- Carries half of a robot's torso from the lift carriage inside a column, out through a slot in the column's cover.
- Datum: the carriage plate's front face. The chest plate's rear face is parallel to it, 60 mm ahead. Both are 12 mm aluminium and can be drilled; screws go in from their far sides.
- The slot is 16 mm wide, in 2 mm sheet, 13 to 15 mm ahead of the datum. Brushes close it from both sides.
- The slot is 1,134 mm long and the lift travels 900 mm. Cables of up to 7 mm pass through the slot above the bracket.
- Load: 190 N down, and a forward tipping moment of 75 N m.
- 200 a year, two in each robot.

The slot fixes the thickness. A 12 mm bar leaves 2 mm on each side for the bristles, and an M6 thread in its end still has 3 mm of metal beside it.

Height is cheap here, and it takes the moment. Slot length less travel leaves 234 mm. I use 175 mm, and the rest is for the cables and for clearance at the ends. Three M6 threads, 15 mm deep, sit in each end, 10, 60 and 167 mm above the lower edge. With 75 N m about that edge the top screw pulls about 400 N. Bending in the bar is near 1.2 MPa.

So it is a plain piece of 6061-T6 flat bar, sawn, drilled and tapped in a jig, and left bare. It needs no milled shape.

CAD program (FreeCAD, mm):

```python
"""Slot bracket.

The carriage plate's front face, the datum, is at y = -150, and ahead is -y. z is the height above the floor
with the lift at its top; the slot's upper end is then at z = 1710.
"""

import FreeCAD as App
import Part
from FreeCAD import Vector

BACK = Vector(0, 1, 0)
FRONT = Vector(0, -1, 0)
PITCH = {2: 0.4, 2.5: 0.45, 3: 0.5, 4: 0.7, 5: 0.8, 6: 1, 8: 1.25, 10: 1.5}  # ISO metric coarse


def tapped(at, along, m, depth):
    """A drilled hole. depth is that of the thread."""
    core = (m - PITCH[m]) / 2
    drill_depth = depth + 2 * PITCH[m]
    thread = Part.makeCylinder(m / 2, depth, at, along)
    pilot = Part.makeCylinder(core, drill_depth, at, along)
    tip = Part.makeCone(core, 0, 0.6 * core, at + along * drill_depth, along)
    return thread.multiFuse([pilot, tip])


CARRIAGE_Y = (-150, -138)
BRACKET_THICK, BRACKET_Z, BRACKET_BOLTS, BRACKET_END = 12, (1510, 1685), (1520, 1570, 1677), -210  # it stops 25 mm or more short of the slot's ends


def slot_bracket_holes():
    return [tapped(Vector(0, y, z), way, 6, 15) for y, way in ((CARRIAGE_Y[0], FRONT), (BRACKET_END, BACK)) for z in BRACKET_BOLTS]


bracket = Part.makeBox(
    BRACKET_THICK,
    CARRIAGE_Y[0] - BRACKET_END,
    BRACKET_Z[1] - BRACKET_Z[0],
    Vector(-BRACKET_THICK / 2, BRACKET_END, BRACKET_Z[0]),
)
bracket = bracket.cut(slot_bracket_holes()).removeSplitter()

result = bracket
Part.show(result)
```
